- Leads a 1/4 inch line through the back wall of a laboratory vacuum chamber. One oven has two: for purge gas and for the vacuum gauge.
- Wall: stainless 304, 2.5 mm thick, at 0.013 mbar inside. The joint must be leak-tight and leave no pocket on the vacuum side.
- Line: stainless tube, 6.35 mm outside and 4.55 mm bore, held by a ferrule and a 7/16-20 nut. The tube goes 8 mm into the fitting, and the nut covers 7 mm of its nose.
- The nut must come off for service while a 10 mm layer of glass wool stays against the wall. The wool has a 24 mm hole round the port.
- The wall runs above 200 °C, so no rubber or plastic here.
- 800 a year.

The port is a compression fitting's body with a spigot to weld in, turned from 304 bar so that it joins the wall without a change of metal.

The 10 mm spigot is 2.5 mm long, so it ends flush with the vacuum face and can be welded there. Its wall of 2.75 mm is close to the plate's 2.5, so both edges melt evenly. A 14 mm shoulder sets the depth from outside.

The plain boss is 8 mm long and the nose 11 mm. That puts the nut's near end 12 mm from the wall, clear of the 10 mm wool.

In the nose, a 6.45 mm socket takes the tube, and a cone at its mouth closes the ferrule, metal on metal. The 4.5 mm bore carries on the tube's own. The thread's relief starts 0.5 mm beyond the socket's floor, where (9.3 - 4.5) / 2 = 2.4 mm of wall remains; over the socket it would be 1.4.

The part in OpenSCAD (millimetres):

```openscad
// Small port. Its mouth is at z = 0; the wall's outer face is at z = -19 and its vacuum face at z = -21.5.

$fn = 96;

WALL = 2.5;

// Small tube: diameters
tube_d = 6.35;
thread = 11.11;
bore = 4.5;
boss = 14;
spigot = 10;

SOCKET = 8;
CONE = 2.4;
NOSE = 11;
PORT_L = 19;
NOSE_RELIEF = 2.5;
NOSE_RELIEF_DEPTH = 0.9;
SOCKET_PLAY = 0.1;

foot = -PORT_L - WALL;

// Profile points of a compression fitting's socket and threaded nose, from the bore out to the foot of the thread's relief.
function socket(length = NOSE) =
    let (
        r = (tube_d + SOCKET_PLAY) / 2,
        crest = thread / 2,
        root = crest - NOSE_RELIEF_DEPTH
    )
    [
        [bore / 2, -SOCKET],
        [r, -SOCKET],
        [r, -CONE],
        [r + 0.9, 0],
        [root, 0],
        [crest, -NOSE_RELIEF_DEPTH],
        [crest, NOSE_RELIEF - length],
        [root, NOSE_RELIEF - length],
        [root, -length]
    ];

rotate_extrude()
    polygon(concat(socket(), [
        [boss / 2 - 0.5, -NOSE],
        [boss / 2, -NOSE - 0.5],
        [boss / 2, -PORT_L],
        [spigot / 2, -PORT_L],
        [spigot / 2, foot],
        [bore / 2, foot]
    ]));
```
